Outer half of a toy robot's right lower leg, knee to sole. The leg stays upright and rolls on wheels.

Datum: x outward from the plane between the halves, y back from the knee, z from the floor.
- Inner half: sockets 4.8 × 1.4 deep at (y, z) = (0, 94), (21.6, 30.6), (−6, 41), (−6, 10.5), (−40.4, 14), (38.5, 18.5).
- Thigh tongue: to x = 9, bore 7.7 at (0, 94), swings ±14°.
- Rod eye, hole 5.8, at (13.5, 95.5): keep it from passing x = 0.
- Gear case pegs, 4.4: at (5.2, 21.2) from x = 6.4, and (9.3, 62) from 8.7; tips at x = 12.
- Wheel, 24 across: (23, 12), x 7.5 to 12.5.
- Roller, 24 across, to x = 5, on a 2 mm pin to x = 10: (−23.5, 12).
- Trim: rings 17.4/11.6 at knee and (21.6, 30.6); toe peg 4 at y = −26.2.
- Load: 3.8 N standing; 383 g robot dropped 850 mm.
- 200,000 a year.

Since the leg never tilts, it needs no ankle joint: shin and foot are one ABS moulding with 1.5 mm walls. It opens straight along x, and its bosses, seats and windows run that way.

This half carries the posts, with 1.95 mm pilots for 2.3 mm screws. The screws enter from the inner half, so the visible side stays clean.

At the knee the post grows from x = 5 into a boss of 7.34 mm, on which the thigh's 7.7 mm bore turns. A 7 mm sleeve ends at x = 0 and covers the rod's 5.8 mm eye. Two more sleeves locate the gear case by its pegs.

The sole lies 2 mm above the floor, with openings for wheel and roller. The roller pin's boss hangs on a 1 mm web from sole to instep.

Toe and heel bands stand 1.7 mm proud and meet obstacles first. The two trim rings sit in 0.4 mm recesses, each round a central stub. A splash pattern is sunk 0.35 mm into the shin.

The model, in CadQuery:

```python
"""Right outer leg, mirrored from the left one: outward, the brief's x, is -X in the finished model."""

import math
import cadquery as cq

WALL = 1.5
DRAFT, WINDOW_DRAFT = 0.8, 3.2
FAR = 45  # a height that is clear of every shell
PILOT_D = 1.95
POST_D, WELL_BOSS_D = 4.8, 7.2
SOCKET_DEEP = 1.4
CRANK = (13.5, 1.5)
KNEE_Z = 94
TONGUE_HALF = 9
SHIN = [(33, -8, 25, 11.5, 3), (35, -10.5, 29, 15.8, 3), (39, -11.5, 31.4, 18.2, 3), (45, -12, 32.2, 18.6, 3), (53, -12.5, 31.8, 17.6, 3),
        (61, -13.2, 30.8, 16, 3), (70, -14.6, 27.6, 14.4, 3), (78, -16.5, 21.8, 13.8, 3.2), (85, -18.6, 14.5, 14, 3.5),
        (90, -20.2, 10.5, 14.4, 3.8), (93.4, -20.2, 9.5, 14.4, 3.8)]
FOOT = [(-1, -36, 37, 24, 3, 0), (3, -40.8, 40.6, 26, 3, 0), (9, -45.6, 42.6, 26.6, 3, 0), (15, -46, 42.8, 25.4, 3, 0),
        (20, -44.4, 41.8, 23.6, 3, 0), (24, -42.6, 39.5, 21.8, 3, 0.005), (27, -41.4, 30, 20.2, 3, 0.02), (29.5, -40.4, 12, 18, 2.9, 0.04),
        (31, -39.4, -3, 15, 2.7, 0.085), (31.7, -38, -9, 11.5, 2.5, 0.13)]
LEG_FULLER = (-0.2, 1)  # at toe and heel
SOLE_Z, CAP_PROUD, CAP_BEVEL = 2, 1.7, 1.2
TOE_CAP = [(-70, -20), (1, -20), (-3, 9), (-14, 20.6), (-70, 23)]
HEEL_CAP = [(18, -20), (66, -20), (66, 23.4), (31, 19.6), (21, 9)]
ANKLE_NECK = [(22, -15, 30.4, 10.4, 3.6), (34, -14.2, 30.2, 9.6, 3.6), (42, -13.6, 29, 9.2, 3.6), (46, -11, 27, 8, 3.6)]
KNEE_LUG, LUG_HALF = [(5, 78), (14.5, 79), (19.6, 86), (21, 97), (16.6, 101.6), (5, 93.5)], 9.5
KNEE_MOUTH = [(-17.8, -5.4), (8.2, -5.4), (11.8, 6), (11.8, 16), (-17.8, 16)]  # the tongue's room, about the knee; its slanted back spares the lug's wall
DISC_D, KNEE_DISC, ANKLE_DISC, ANKLE = 21, 16, 26.8, (21.6, 30.6)
RING_D, RING_BORE, RING_T, RING_SUNK = 17.4, 11.6, 1.2, 0.4
SPLASH = [(10.6, 69), (8.4, 71.2), (6, 69), (3, 65.6), (-2, 66), (-5.6, 68.6), (-9, 67.6), (-9.2, 63), (-6.4, 60.6), (-1, 61), (3.6, 61.4), (4.2, 55.4), (-1, 51.8),
          (-5.6, 51), (-7.6, 48), (-5.8, 45), (-2, 45.6), (2, 48.8), (5.8, 47.8), (6.4, 42.6), (8.6, 39.6), (11.4, 40.8), (11.6, 44.4), (10.6, 49), (14, 54), (21, 58),
          (24.6, 62), (23.2, 65.8), (20, 65), (16, 59.6), (11.4, 57), (8.4, 58), (8.8, 63)]
TOE_DOME_Y = -26.2
LEG_SCREWS = [(-40.4, 14), (-6, 41), (-6, 10.5), (38.5, 18.5), ANKLE]
WHEEL_D = 24
WHEEL_W = 5
WHEEL_FROM = 7.5
AXLE, ROLLER, ROLLER_W = (23, WHEEL_D / 2), (-23.5, WHEEL_D / 2), 10
MODULE = 0.5
PINION_Z = 10
GEAR_Z = 28
FINAL_Z = 30
GEAR_STEP, FINAL_STEP = MODULE * (PINION_Z + GEAR_Z) / 2, MODULE * (PINION_Z + FINAL_Z) / 2
THIRD = (AXLE[0] - 0.8 * FINAL_STEP, AXLE[1] + 0.6 * FINAL_STEP)
SECOND = (THIRD[0] - 0.6 * GEAR_STEP, THIRD[1] + 0.8 * GEAR_STEP)
CROWN = (SECOND[0], SECOND[1] + GEAR_STEP)
PIN_D = 2
MOTOR_FLATS = 15.1
CASE_HALF, CASE_WALL = 6.4, 1.1
CASE_PEGS = [(5.2, 21.2), (CROWN[0], 62)]
CASE_PEG_D = 4.4


def tan(degrees):
    return math.tan(math.radians(degrees))


def at(u, v, w):
    """The point at height w over a spot (u, v) of the parting plane."""
    return cq.Vector(w, u, v)


def pin(spot, w0, w1, d, draft=0):
    """A round pin square to the plane, d across at height w0 and growing toward w1 by the draft."""
    base = cq.Plane(at(*spot, w0), xDir=(0, 1, 0), normal=(1, 0, 0))
    long = w1 - w0
    solid = cq.Solid.makeCone(d / 2, d / 2 + long * tan(draft), long) if draft else cq.Solid.makeCylinder(d / 2, long)
    return solid.moved(base.location)


def outline(points, w, inset, r):
    """A closed outline at height w, moved in by inset: corners of radius r, or one spline if r is None."""
    p = [cq.Vector(*q) for q in points]
    p = p if sum(a.cross(b).z for a, b in zip(p, p[1:] + p[:1])) > 0 else p[::-1]
    corners = []
    for a, b, c in zip(p[-1:] + p[:-1], p, p[1:] + p[:1]):
        come, go = (b - a).normalized(), (c - b).normalized()
        bend = math.atan2(come.cross(go).z, come.dot(go))
        inward = cq.Vector(0, 0, 1).cross(come + go).normalized()
        tip = b + inward * (inset / math.cos(bend / 2))
        if r is None or abs(bend) > 1e-6:
            hand = math.copysign(1, bend)
            most = 0.45 * min((b - a).Length, (c - b).Length) / max(math.tan(abs(bend) / 2), 1e-6)
            round_ = max(min(r, most) - hand * inset, 0.15) if r else 0
            leg = round_ * math.tan(abs(bend) / 2)
            middle = tip + inward * (hand * round_ * (1 / math.cos(bend / 2) - 1))
            corners.append([at(q.x, q.y, w) for q in (tip - come * leg, middle, tip + go * leg)])
    if r is None:
        spline = cq.Edge.makeSpline([c[1] for c in corners], periodic=True, parameters=list(range(len(corners) + 1)))
        return cq.Wire.assembleEdges([spline])
    edges = []
    for c, d in zip(corners, corners[1:] + corners[:1]):
        if r:
            edges.append(cq.Edge.makeThreePointArc(*c))
        edges.append(cq.Edge.makeLine(c[2], d[0]))
    return cq.Wire.assembleEdges(edges)


def prism(points, w0, w1, draft=DRAFT, inset=0, r=0):
    """An outline raised from height w0 to w1, narrowing on the way by the draft."""
    return cq.Solid.makeLoft([outline(points, w0, inset, r), outline(points, w1, inset + abs(w1 - w0) * tan(draft), r)], True)


def box(u0, u1, v0, v1):
    return [(u0, v0), (u1, v0), (u1, v1), (u0, v1)]


def fullness(n):
    """How far a curve's handles reach for a section of fullness n: 2 is an ellipse, 5 nearly square."""
    return (8 * 2 ** (-1 / n) - 4) / 3


def section(place, u0, u1, h, n0, n1, lean, past):
    """Half a section from u0 over the crown h to u1. Its sides lean in for draft, and start past the parting."""
    half, k0, k1 = (u1 - u0) / 2, fullness(n0), fullness(n1)
    lean = min(lean, 0.12 * half / h)
    poles = [(u0 - lean * past, -past), (u0 + lean * k0 * h, k0 * h), (u0 + half * (1 - k0) + lean * h, h),
             (u1 - half * (1 - k1) - lean * h, h), (u1 - lean * k1 * h, k1 * h), (u1 + lean * past, -past)]
    a, b, c, d, e, f = [place(u, w) for u, w in poles]
    arch = cq.Edge.makeSpline([a, (c + d) * 0.5, f], tangents=[(b - a) * 6, (d - c) * 3, (f - e) * 6], parameters=[0, 0.5, 1], scale=False)
    return cq.Wire.assembleEdges([arch, cq.Edge.makeLine(f, a)])


def spaced(rows, count):
    """Rows at even steps, on curves that pass through the given ones and never overshoot them."""
    steps = [math.hypot(b[0] - a[0], max(abs(v - u) for u, v in zip(a[1:4], b[1:4]))) for a, b in zip(rows, rows[1:])]
    rates = [[(v - u) / h for u, v in zip(a, b)] for a, b, h in zip(rows, rows[1:], steps)]
    slopes = [rates[0], *([2 * p * q / (p + q) if p * q > 0 else 0 for p, q in zip(a, b)] for a, b in zip(rates, rates[1:])), rates[-1]]
    run, out = [0], []
    for step in steps:
        run.append(run[-1] + step)
    for i in range(count):
        s = run[-1] * i / (count - 1)
        k = min(sum(r <= s for r in run), len(steps)) - 1
        t, h = (s - run[k]) / steps[k], steps[k]
        out.append([(1 + 2 * t) * (1 - t) ** 2 * a + t * (1 - t) ** 2 * h * p + t * t * (3 - 2 * t) * b + t * t * (t - 1) * h * q
                    for a, b, p, q in zip(rows[k], rows[k + 1], slopes[k], slopes[k + 1])])
    return out


def moved_in(rows, inset):
    """The rows of the surface that lies inset inside; outside if it is negative."""
    fine, reach, way = spaced(rows, 400), abs(inset), math.copysign(1, inset)
    first, last = rows[0][0] + max(inset, 0), rows[-1][0] - max(inset, 0)
    out = []
    for row in [[first, *min(fine, key=lambda r: abs(r[0] - first))[1:]], *(r for r in fine[::8] if first + 0.1 < r[0] < last - 0.1), [last, *min(fine, key=lambda r: abs(r[0] - last))[1:]]]:
        near = [(r, math.sqrt(reach ** 2 - (r[0] - row[0]) ** 2)) for r in fine if abs(r[0] - row[0]) < reach] or [(row, reach)]
        sizes = [way * sign * min(way * sign * r[i] - d for r, d in near) for i, sign in ((1, -1), (2, 1), (3, 1))]
        out.append([row[0], *sizes[:2], max(sizes[2], 0.6), *row[4:]])
    return out


def body(rows, inset=0, fuller=(0, 0), count=22, past=0.6):
    """Half a smooth solid through rows, up from the sole."""
    rows = [(*r[:5], r[5] if len(r) > 5 else 0) for r in rows]
    rows = spaced(moved_in(rows, inset) if inset else rows, count)
    wires = []
    for k, (s, u0, u1, h, n, rise) in enumerate(rows):
        a, b = rows[max(k - 1, 0)], rows[min(k + 1, count - 1)]
        steep = min(math.hypot(1, max(abs(b[1] - a[1]), abs(b[2] - a[2])) / (b[0] - a[0])), 4)
        tilt = tan(DRAFT) * (1 - 2 * k / (count - 1))

        def place(u, w):
            return at(u, s + tilt * w + rise * (u - u0), w)

        wires.append(section(place, u0, u1, h, n + fuller[0], n + fuller[1], tan(1.5) * steep, past + 0.2 * inset))
    return cq.Solid.makeLoft(wires)


def turned(points, spot, base=0):
    """A solid of revolution, square to the parting plane, from a half outline of (radius, height)."""
    profile = cq.Workplane("XZ", origin=at(*spot, base).toTuple()).polyline([(h, r) for r, h in points]).close()
    return profile.revolve(360, (0, 0, 0), (1, 0, 0)).val()


def barrel(spot, d, high, inset=0, edge=0.8, base=0):
    """A round boss with a broken edge, d across at its face."""
    r, h, edge = d / 2 - inset, high - inset, max(edge - 0.6 * inset, 0.1)
    foot = -0.45 - 0.2 * inset
    return turned([(0, foot), (r + (h - foot) * tan(DRAFT), foot), (r + edge * tan(DRAFT), h - edge), (r - edge, h), (0, h)], spot, base)


def ceiling(room, spot):
    """Height of the inside of a shell over a spot."""
    ray = cq.Edge.makeLine(at(*spot, 0), at(*spot, FAR))
    return max(v.X for v in ray.intersect(room).Vertices())


def lips(form, skin, wall):
    """The edges of form in which a wall meets the skin."""
    surfaces = wall.Shells()[0], max(skin.Faces(), key=lambda f: f.Area())
    return [e for e in form.Edges() if all(s.distance(cq.Vertex.makeVertex(*e.positionAt(0.4).toTuple())) < 0.001 for s in surfaces)]


def peg(spot, w0, w1, d, lead):
    """A round spigot from height w0 down to its chamfered tip at w1."""
    return turned([(0, w0), (d / 2, w0), (d / 2, w1 + lead), (d / 2 - lead, w1), (0, w1)], spot)


def mouthed(spot, w0, w1, d, lead, past=0.1):
    """A hole from its chamfered mouth at height w0 to w1; past: how far it is cleared in front of the mouth."""
    return turned([(0, w0 - past), (d / 2 + lead, w0 - past), (d / 2 + lead, w0), (d / 2, w0 + lead), (d / 2, w1), (0, w1)], spot)


def pilot(spot, mouth, floor):
    """The hole of a thread-forming screw, with a lead-in."""
    r = PILOT_D / 2
    return turned([(0, mouth - 0.1), (r + 0.35, mouth - 0.1), (r, mouth + 0.3), (r - (floor - mouth) * tan(0.6), floor), (0, floor)], spot)


def tube(spot, w0, w1, d, hole):
    """A round sleeve that thickens from w0 to w1."""
    lean = abs(w1 - w0) * tan(0.6)
    return turned([(hole / 2, w0), (d / 2, w0), (d / 2 + lean, w1), (hole / 2 - lean, w1)], spot)


def below(v):
    """All that lies below the level v, whose face has draft."""
    return prism(box(-95, 95, v - 60, v + 3 * tan(-DRAFT)), -3, FAR, -DRAFT)


def foot_form(inset=0):
    caps = [prism(line, -2, 30, 2, 1.3 * inset, r=14) for line in (TOE_CAP, HEEL_CAP)]
    wide = body([(FOOT[0][0] - 0.6, *FOOT[0][1:]), *FOOT[1:7]], inset - CAP_PROUD, LEG_FULLER, count=12, past=1.5)
    bumpers = []
    for cap in caps:
        bumper = wide.intersect(cap).clean()
        bumpers.append(bumper if inset else bumper.chamfer(CAP_BEVEL, None, lips(bumper, wide, cap)))
    return body(FOOT, inset, LEG_FULLER, count=26).fuse(*bumpers).cut(below(SOLE_Z + inset))


def shin_loft(inset=0):
    return body(SHIN, inset, LEG_FULLER, past=0.75)


def leg_form(inset=0):
    lug = prism(KNEE_LUG, -(0.3 + 0.2 * inset), LUG_HALF - inset, inset=inset, r=4)
    discs = barrel((0, KNEE_Z), DISC_D, KNEE_DISC, inset), barrel(ANKLE, DISC_D, ANKLE_DISC, inset, 1.5)
    return shin_loft(inset).fuse(body(ANKLE_NECK, inset, count=8, past=1)).fuse(foot_form(inset)).fuse(lug, *discs)


def toe_frame():
    z, front, *_, rise = FOOT[-1]
    return cq.Location(cq.Vector(0, TOE_DOME_Y, z + rise * (TOE_DOME_Y - front)), cq.Vector(1, 0, 0), math.degrees(math.atan(rise)))


def leg_ways():
    knee = prism([(y, KNEE_Z + z) for y, z in KNEE_MOUTH], -2, TONGUE_HALF + 0.3, WINDOW_DRAFT)
    lug = prism([(8.6, 92.6), (19, 95.1), (18.4, 105.4), (8.6, 105.4)], -2.2, LUG_HALF - WALL - 0.1, WINDOW_DRAFT)
    wheels = prism(box(AXLE[0] - 10.5, AXLE[0] + 10.3, -1.6, 6.6), -2, WHEEL_FROM + WHEEL_W + 0.8, WINDOW_DRAFT)
    roller = prism(box(ROLLER[0] - 9.8, ROLLER[0] + 9.8, -1.3, 6.3), -2, ROLLER_W / 2 + 0.7, WINDOW_DRAFT)
    toe = cq.Workplane(cq.Plane((0, 0, -3), xDir=(-1, 0, 0), normal=(0, 0, 1))).circle(4.1 / 2).extrude(5).val()
    return [knee, lug, wheels, roller, toe.moved(toe_frame())]


def make_left_outer_leg():
    knee, eye = (0, KNEE_Z), (CRANK[0], KNEE_Z + CRANK[1])
    seats = CASE_HALF + 0.1, MOTOR_FLATS / 2 + CASE_WALL + 0.2
    posts = [*LEG_SCREWS, knee]
    half = leg_form().clean()

    half = half.cut(prism(SPLASH, 5, 22, -DRAFT, r=None).cut(shin_loft(0.35))).clean()
    for spot, face in ((knee, KNEE_DISC), (ANKLE, ANKLE_DISC)):
        half = half.cut(pin(spot, face - RING_SUNK, FAR, RING_D + 0.1)).clean()
        half = half.fuse(barrel(spot, RING_BORE - 0.15, RING_T - 0.3, edge=0.5, base=face - RING_SUNK)).clean()

    ribs = [pin(ROLLER, ROLLER_W / 2 + 0.3, FAR, 4.6, 0.6), *(tube(s, w, FAR, CASE_PEG_D + 2.6, CASE_PEG_D + 0.2) for s, w in zip(CASE_PEGS, seats))]
    ribs.append(prism(box(ROLLER[0] - 0.5, ROLLER[0] + 0.5, SOLE_Z, FOOT[-1][0] + 5), ROLLER_W / 2 + 1.2, FAR, -0.6))  # a web from sole to instep carries the roller's boss
    ribs += [pin(knee, 5, FAR, WELL_BOSS_D + 0.14, DRAFT), tube(eye, 0, FAR, 7, 4.6)]
    stems = [pin(s, -3, FAR, POST_D - 0.06, DRAFT) for s in posts]

    room = leg_form(WALL)
    half = half.cut(room.fuse(*leg_ways()).cut(*stems, *ribs)).clean()
    half = half.cut(cq.Solid.makeBox(60, 180, 390, cq.Vector(-60, -90, -90))).clean()  # all that lies past the parting plane
    half = half.fuse(*(peg(s, 1.2, -SOCKET_DEEP, POST_D - 0.2, 0.3) for s in posts)).clean()
    half = half.cut(*(pilot(s, -SOCKET_DEEP, min(ceiling(room, s) - 0.9, 15)) for s in posts)).clean()

    holes = [mouthed(ROLLER, ROLLER_W / 2 + 0.3, ROLLER_W + 0.2, PIN_D + 0.05, 0.5), *(mouthed(s, w, w + 0.7, CASE_PEG_D, 0.5) for s, w in zip(CASE_PEGS, seats))]
    return half.cut(*holes).clean()


result = cq.Workplane(obj=make_left_outer_leg()).mirror("YZ")
```
